The forearm of a small robot arm rolls by 90° each way and carries hose and leads along its axis. Its structural member spans 110 mm between two 22 mm collars, each with a pilot of 20.26 mm diameter, 9 mm long, and an M3 cross screw from below, 5 mm from the collar; near the rear end, a 5 mm hose and a 5 mm sleeve of leads must leave side by side on the underside, over an edge protected by grommet strip 0.7 mm thick. It sees about 0.4 N m of bending at the rear and, if the roll servo stalls, 2.5 N m of torsion, and every gram counts, as it is held out by a servo.

Something hollow, light and stiff in torsion is a tube: 6063-T6, 22 × 1 mm, flush with the collars. Bending gives only about 400 / 331 = 1.2 MPa in the full section.

Drawn bore and cut ends are not true enough for bonded pilots. Both ends are faced and bored to 20.3 mm over 10 mm, which leaves 0.04 mm on the diameter for epoxy and 0.85 mm of wall. A 3.4 mm hole in each seat passes the cross screw.

The slot is 30 × 14 mm. With 0.7 mm of grommet strip all round, 12.6 mm stay open for the 10 mm of hose and sleeve. It starts 12 mm from the end, just past the seat.

The slot is the weak place. Taken as a fully open section it would see about 148 MPa of shear at stall, too much for this alloy. The closed tube at both ends of so short a slot relieves it, but a stall test has to confirm that.

CAD program (FreeCAD, mm):

```python
"""Forearm tube, standing on its rear end at z = 0; its underside faces -y."""

import FreeCAD as App
import Part
from FreeCAD import Vector

FOREARM = 165  # elbow to axis 5, along the tube
M3 = 3
CLEAR = {M3: 3.4}
RING_EDGE = 0.2
BOX_FRONT = -16
FORK_BACK = 35
TUBE_D, TUBE_WALL, TUBE_GAP = 22, 1, 0.5
TUBE_BORE = TUBE_D - 2 * TUBE_WALL
TUBE_SEAT, TUBE_SEAT_L = 20.3, 10  # bored in each end
PLUG_COLLAR_L = 2
FORK_HUB_COLLAR_L = 1.5
PLUG_Y = BOX_FRONT - TUBE_GAP
TUBE_Y = PLUG_Y - PLUG_COLLAR_L
TUBE_L = FOREARM - FORK_BACK - FORK_HUB_COLLAR_L + TUBE_Y
TUBE_SLOT = (27, 30, 14)  # middle from the rear end, length, width
TUBE_SCREW_Z = 5  # from each end
Y = Vector(0, 1, 0)


def radial_bore(diameter, z, start, depth):
    """A hole along +y at height z."""
    return Part.makeCylinder(diameter / 2, depth, Vector(0, start, z), Y)


def tube_seat(end, inward):
    """The seat bored in one end, with its edge broken."""
    base, axis = Vector(0, 0, end), Vector(0, 0, inward)
    seat = Part.makeCylinder(TUBE_SEAT / 2, TUBE_SEAT_L, base, axis)
    edge = Part.makeCone(TUBE_SEAT / 2 + RING_EDGE, TUBE_SEAT / 2, RING_EDGE, base, axis)
    return seat, edge


middle, length, width = TUBE_SLOT
tube = Part.makeCylinder(TUBE_D / 2, TUBE_L)
tube = tube.cut(Part.makeCylinder(TUBE_BORE / 2, TUBE_L))
for end, inward in ((TUBE_L, -1), (0, 1)):
    for cutter in tube_seat(end, inward):
        tube = tube.cut(cutter)

# way out for hose and leads
r = width / 2
low, high = middle - length / 2 + r, middle + length / 2 - r
slot = Part.Wire([
    Part.LineSegment(Vector(r, 0, low), Vector(r, 0, high)).toShape(),
    Part.Arc(Vector(r, 0, high), Vector(0, 0, high + r), Vector(-r, 0, high)).toShape(),
    Part.LineSegment(Vector(-r, 0, high), Vector(-r, 0, low)).toShape(),
    Part.Arc(Vector(-r, 0, low), Vector(0, 0, low - r), Vector(r, 0, low)).toShape(),
])
tube = tube.cut(Part.Face(slot).extrude(Y * -TUBE_D))

for z in (TUBE_SCREW_Z, TUBE_L - TUBE_SCREW_Z):
    tube = tube.cut(radial_bore(CLEAR[M3], z, -TUBE_D, TUBE_D))

result = tube.removeSplitter()
Part.show(result)
```
